This plate is the base of a tabletop walking robot. Datum: top face, midway between the front hips, x left, y back, in mm. Three servos stand on it, shafts level. Their lug planes pass through (±39.5, 0), shafts pointing outward and back at 45°, and (−17.5, 75.5), shaft pointing left. Each lower lug is 2.5 mm thick and takes two screws, 5 mm to either side of its point and 3.25 mm below the top, in the plate's edge. A landing pulls a lug off with 11 N.

Posts of 14 × 6.5 mm section, with corners rounded to 1 mm, stand at (±23.4, 11.5) and (−20.75, 56), long side parallel to their servo's lug plane. A battery tub hangs close beneath, x ±27, y 22 to 58, bolted at (0, 18) with M3 and (0, 60.5) with a 2 mm screw. A 2 mm strut stands at (0, 29). A circuit board screws down at (−36.7, 23.5), (−20.3, 23.5) and (−20.3, 45.5), and band hooks enter both sides at y = 43. Indoor use, 50 a year.

The lug screws decide the thickness. They enter the edge, and 6.5 mm of oak leaves about 2.5 mm above and below a 1.4 mm pilot. Metal plate of the same weight would be too thin for that. Oak also routes to this outline without tooling, which suits fifty a year.

The outline gives each servo a straight edge for its lug. Its inside corners have a radius of at least 1.6 mm for the cutter. Each post stands in a housing 2 mm deep with 0.1 mm of glue gap all round, so the housing locates it and two screws from below pull it in. The rear pair is countersunk, because the battery tub lies over one screw and close beside the other. The front ones lie ahead of the tub and need only plain holes.

The strut's hole is blind, 4 mm deep, so its floor carries the load. All outer edges are eased by 1 mm. Two open 2 mm holes go through the left flank.

The part in CadQuery (millimetres):

```python
"""Deck. The origin is at mid-thickness, 3.25 mm below the brief's datum; x and y are the brief's.
At each servo, u runs level along the lug plane, away from the post, v up and w along the shaft."""

from math import cos, radians, sin
import cadquery as cq

WOOD = 6.5
EASE = 1  # radius on all edges
CORNER = 1.6  # inside corners keep the cutter's radius
SCREW, PILOT, CLEAR = 2, 1.4, 2.1
PILOT_RUN = 1  # past a screw's tip
GLUE_GAP = 0.1
LUG_T = 2.5
LUG_ACROSS = 10
SPLAY = 45  # front legs, forward of abreast
FRONT_HIP_X, REAR_HIP_X, REAR_HIP_Y = 39.5, -17.5, 75.5
SEAT_OUT, SEAT_IN, SEAT_BACK = 9.5, -11, -20  # the deck under a servo: u, u, w
DECK_BAY = (0, -6.5, 55)  # x, y, radius
DECK_FLANK = [(42, 20, 18), (41.5, 48, 45), (31, REAR_HIP_Y + SEAT_IN, 3)]
UPRIGHT_HEEL = -26.5
UPRIGHT_TOE, HOUSING = -12.5, 2  # each upright's foot stands in a housing of this depth in the deck
FOOT_SCREWS = (-23, -16)
DECK_HOLES, DECK_HOLE_D = [(36, 24), (29.5, 34)], 2  # two open holes in the left flank
LOW_SCREW_L = 12
NECK_SERVO_AXIS = 6
PAN_Y = 16
STRUT_D, LEAD_ROOM = 2, 6  # the strut stands back from the pan servo's case, so that grommet and lead bend down freely in front of it
STRUT_Y = PAN_Y + NECK_SERVO_AXIS + LEAD_ROOM + STRUT_D / 2
STRUT_SEAT = 4
STOP_Y = 18
STOP_CLEAR = 3.4
EAR_SCREW_Y = 60.5
HOOK_Y = 43
HOOK_X = 46.5
HOOK_L = 16
BOARD_AT = (-28.5, 34.5)
BOARD_HOLES = [(-8.2, -11), (8.2, -11), (8.2, 11)]

# x, y, direction of the shaft, hand
LEFT = (FRONT_HIP_X, 0, 90 - SPLAY, -1)
RIGHT = (-FRONT_HIP_X, 0, 90 + SPLAY, 1)
REAR = (REAR_HIP_X, REAR_HIP_Y, 0, 1)
LEGS = [LEFT, RIGHT, REAR]


def in_plan(leg, u, w):
    x, y, shaft, hand = leg
    c, s = cos(radians(shaft)), sin(radians(shaft))
    return (x - s * hand * u + c * w, y + c * hand * u + s * w)


def mirrored(corners):
    return [(-x, y, r) for x, y, r in reversed(corners)]


HOUSING_SIZE = (UPRIGHT_TOE - UPRIGHT_HEEL + 2 * GLUE_GAP, WOOD + 2 * GLUE_GAP, EASE + GLUE_GAP)
COUNTERSINK = 2 * SCREW + 0.2
FRONT_SEAT = [(*in_plan(LEFT, -1, SEAT_BACK), 12), (*in_plan(LEFT, SEAT_OUT, SEAT_BACK), CORNER), (*in_plan(LEFT, SEAT_OUT, 0), CORNER), (*in_plan(LEFT, SEAT_IN, 0), CORNER)]
REAR_SEAT = [(*in_plan(REAR, SEAT_IN, 0), CORNER), (*in_plan(REAR, SEAT_OUT, 0), CORNER), (*in_plan(REAR, SEAT_OUT, SEAT_BACK), 3), (*in_plan(REAR, -15, SEAT_BACK), 20)]
BOARD_SCREWS = [(BOARD_AT[0] + x, BOARD_AT[1] + y) for x, y in BOARD_HOLES]
INTO_SEAT = {LEFT: 270 - SPLAY, RIGHT: 270 + SPLAY, REAR: 180}

corners = [DECK_BAY, *FRONT_SEAT, *DECK_FLANK, *REAR_SEAT, *mirrored(FRONT_SEAT + DECK_FLANK[:2])]
holes = [
    *[(*in_plan(leg, u, -WOOD / 2), CLEAR) for leg in (LEFT, RIGHT) for u in FOOT_SCREWS],
    (0, STOP_Y, STOP_CLEAR),
    (0, EAR_SCREW_Y, PILOT),
    *[(x, y, PILOT) for x, y in BOARD_SCREWS],
    *[(x, y, DECK_HOLE_D) for x, y in DECK_HOLES],
    (0, STRUT_Y, STRUT_D + GLUE_GAP, STRUT_SEAT),
]
edge_holes = [
    *[(*in_plan(leg, u * LUG_ACROSS / 2, 0), INTO_SEAT[leg], PILOT, LOW_SCREW_L - LUG_T + PILOT_RUN) for leg in LEGS for u in (-1, 1)],
    *[(side * DECK_FLANK[0][0], HOOK_Y, 90 + 90 * side, PILOT, HOOK_L - HOOK_X + DECK_FLANK[0][0] + PILOT_RUN) for side in (-1, 1)],
]
housings = [(*in_plan(leg, (UPRIGHT_HEEL + UPRIGHT_TOE) / 2, -WOOD / 2), INTO_SEAT[leg] - 90) for leg in LEGS]
sunk_holes = [in_plan(REAR, u, -WOOD / 2) for u in FOOT_SCREWS]

piece = (
    cq.Workplane("XY", origin=(0, 0, -WOOD / 2))
    .polyline([(x, y) for x, y, _ in corners])
    .close()
    .extrude(WOOD)
)
for x, y, radius in corners:
    piece = piece.edges(cq.selectors.NearestToPointSelector((x, y, 0))).fillet(radius)
piece = piece.faces("|Z").edges().fillet(EASE)

top = cq.Workplane("XY", origin=(0, 0, WOOD / 2))
for x, y, diameter, *depth in holes:
    piece = piece.copyWorkplane(top).pushPoints([(x, y)]).hole(diameter, *depth)

for x, y, angle, diameter, depth in edge_holes:
    inward = cq.Plane(origin=(x, y, 0), xDir=(0, 0, 1), normal=(cos(radians(angle)), sin(radians(angle)), 0))
    piece = piece.cut(cq.Workplane(inward).circle(diameter / 2).extrude(depth))

length, width, radius = HOUSING_SIZE
housing = cq.Workplane("XY").box(length, width, HOUSING, centered=(True, True, False)).edges("|Z").fillet(radius)
for x, y, angle in housings:
    piece = piece.cut(housing.rotate((0, 0, 0), (0, 0, 1), angle).translate((x, y, WOOD / 2 - HOUSING)))

for x, y in sunk_holes:
    underside = cq.Plane(origin=(x, y, -WOOD / 2), xDir=(1, 0, 0), normal=(0, 0, -1))
    piece = piece.copyWorkplane(cq.Workplane(underside)).pushPoints([(0, 0)]).cskHole(CLEAR, COUNTERSINK, 90)

result = piece
```
